Two guards close the drum at the foot of a robot, one on each side, to keep hands and dirt off the moving hoses inside. The sides mirror each other. At 400 robots a year that makes 800, preferably all alike.

Datum: the drum's axis at floor level, x to the rear. The guard is screwed from outside to M4 threads in two posts. The front column is at x -198.5, y -8, on a face square to x. The rear column is at x 147.8, y -132.4, on a face that looks outward at 45° between +x and -y. Each has threads at heights of 38.5, 113.5 and 188.5 mm. The other guard starts at y = 0.

Hose clamps sweep a radius of 186 mm inside. A tab on the turret sweeps outside, from radius 214 mm, above height 222. The turret's underside is at 229. At the rear the base's cast box closes the drum. Its side next to this guard leans in from y -122 at the floor to y -116 at the guard's top, and starts at x 153 at the floor and x 165 at the top. The guard comes off for every cable inspection.

The guards are a left and a right hand, so the brief's preference for 800 alike isn't met. The screw rows are evenly spaced about a middle height of 113.5 mm, so a guard with its holes symmetrical about its own middle could be turned upside down to become the other hand, but only if its rear edge were the same at top and bottom.

It is 1.5 mm DC01 sheet, laser cut, rolled and powder coated. Between the posts it is a 135° arc of 194 mm outside radius. The ends stay flat, 13.5 mm at the front and 37 to 45 mm at the rear, so that the sheet lies flush on the posts' faces under the screws. At its widest the arc reaches 209 mm from the drum's axis, inside the tab's 214.

The height is 223 mm, which leaves 2 mm at the floor and 4 mm under the turning turret. The front edge stops 0.5 mm short of the middle, so two guards meet with a 1 mm gap. The holes are 5 mm for M4, which takes up the spread of a rolled part.

An upright rear edge wouldn't keep fingers out, because the box leans away from it. At 4 mm from the box at the floor it would be 15 mm off at the top, and the hose clamps pass 13 mm behind that slit. So the rear edge is cut aslant: the rear flat is 37 mm long at the bottom and 45 mm at the top, which leaves 2 to 4 mm all the way up. The two hands are rolled opposite ways from one blank, so all 800 are still cut alike.

The part in build123d (millimetres):

```python
"""Drum guard of the -y side; the other hand is its mirror image. z = 0 is its middle, 113.5 above the drum's floor; DRUM_TOP and GUARD_BOTTOM count from 22 below that floor."""

import math
from typing import NamedTuple
from build123d import *

STOCK = 3  # each hole's cut starts this far above its mouth
PITCH = {3: 0.5, 4: 0.7, 5: 0.8, 6: 1, 8: 1.25, 10: 1.5, 12: 1.75}
CLEAR = {3: 3.4, 4: 4.5, 5: 5.5, 6: 6.6, 8: 9, 10: 11}


class Holes(NamedTuple):
    """Like holes that start at the points `at` and run against `up`: drill (through), blind, sink (flat floor), ream or tap (blind, or through)."""
    at: list
    up: Vector
    d: float
    depth: float
    kind: str = "drill"

    @property
    def drill(self):
        return round(self.d - PITCH[self.d] + 0.04, 1) if "tap" in self.kind else self.d - 0.2 * ("ream" in self.kind)

    @property
    def drilled(self):
        return self.depth + {"tap": 2.5 * PITCH.get(self.d, 0), "ream": 1.5}.get(self.kind, 0)


def polar(r, angle):
    return r * math.cos(math.radians(angle)), r * math.sin(math.radians(angle))


DRUM_R, DRUM_TOP = 200, 247
GUARD_T, GUARD_BOTTOM, GUARD_R, GUARD_ARC, GUARD_FLATS, GUARD_GAP = 1.5, 24, 194, 135, (14, 37, 45), 0.5  # flats: front, rear at the bottom, rear at the top
GUARD_CENTRE = (GUARD_R - DRUM_R, -GUARD_FLATS[0])
GUARD_ROWS = (-75, 0, 75)
POST_PITCH = 16


def turned(outline, on=Plane.XY, mode=Mode.ADD):
    """Revolves (radius, z) points about the normal of `on`."""
    with BuildSketch(Plane(on.origin, on.x_dir, -on.y_dir)) as section:
        with BuildLine():
            Polyline(*outline, close=True)
        make_face()
    revolve(section.sketch, Axis(on.origin, on.z_dir), mode=mode)


def drill(*patterns):
    """Threads are plain, at the major diameter; blind holes end in the drill's point."""
    for h in patterns:
        r, core = h.d / 2, h.drill / 2
        if h.kind in ("tap", "ream"):
            end = [(r, -h.depth), (core, -h.depth), (core, -h.drilled), (0, -h.drilled - 0.6 * core)]
        elif h.kind == "blind":
            end = [(r, -h.depth), (0, -h.depth - 0.6 * r)]
        else:
            end = [(r, -h.depth - 2 * (h.kind != "sink")), (0, -h.depth - 2 * (h.kind != "sink"))]
        with BuildPart() as tool:
            turned([(0, STOCK), (r, STOCK), *end])
        with Locations(*[Plane(p, z_dir=h.up) for p in h.at]):
            add(tool.part, mode=Mode.SUBTRACT)


def guard_point(turn, run, inset=0):
    """A point `run` past the place where the guard has turned by `turn` from its front end."""
    u, v = polar(GUARD_R - inset, 180 + turn)
    du, dv = polar(run, 270 + turn)
    return GUARD_CENTRE[0] + u + du, GUARD_CENTRE[1] + v + dv


GUARD_RUNS = (POST_PITCH / 2 - GUARD_FLATS[0], 25)  # the rear screws lie 25 past the arc
GUARD_HOLES = [Holes([Vector(*guard_point(turn, run), z) for z in GUARD_ROWS], Vector(polar(1, 180 + turn)), CLEAR[4] + 0.5, GUARD_T)
               for turn, run in zip((0, GUARD_ARC), GUARD_RUNS)]

with BuildPart() as guard:
    with BuildSketch():
        with BuildLine():
            ends = [[guard_point(0, GUARD_GAP - GUARD_FLATS[0], t), guard_point(GUARD_ARC, GUARD_FLATS[2] + 2, t)] for t in (0, GUARD_T)]
            for t, (front, rear) in zip((0, GUARD_T), ends):
                Line(front, guard_point(0, 0, t))
                ThreePointArc(*[guard_point(k * GUARD_ARC / 2, 0, t) for k in range(3)])
                Line(guard_point(GUARD_ARC, 0, t), rear)
            for a, b in zip(*ends):
                Line(a, b)
        make_face()
    extrude(amount=(DRUM_TOP - GUARD_BOTTOM) / 2, both=True)
    # The rear edge is cut aslant, along the leaning side of the box
    low, high = GUARD_FLATS[1:]
    slant = Plane(Vector(*guard_point(GUARD_ARC, (low + high) / 2)), z_dir=Vector(*polar(DRUM_TOP - GUARD_BOTTOM, 270 + GUARD_ARC), low - high))
    with Locations(slant):
        Box(300, 300, 20, align=(Align.CENTER, Align.CENTER, Align.MIN), mode=Mode.SUBTRACT)
    drill(*GUARD_HOLES)

result = guard.part
```
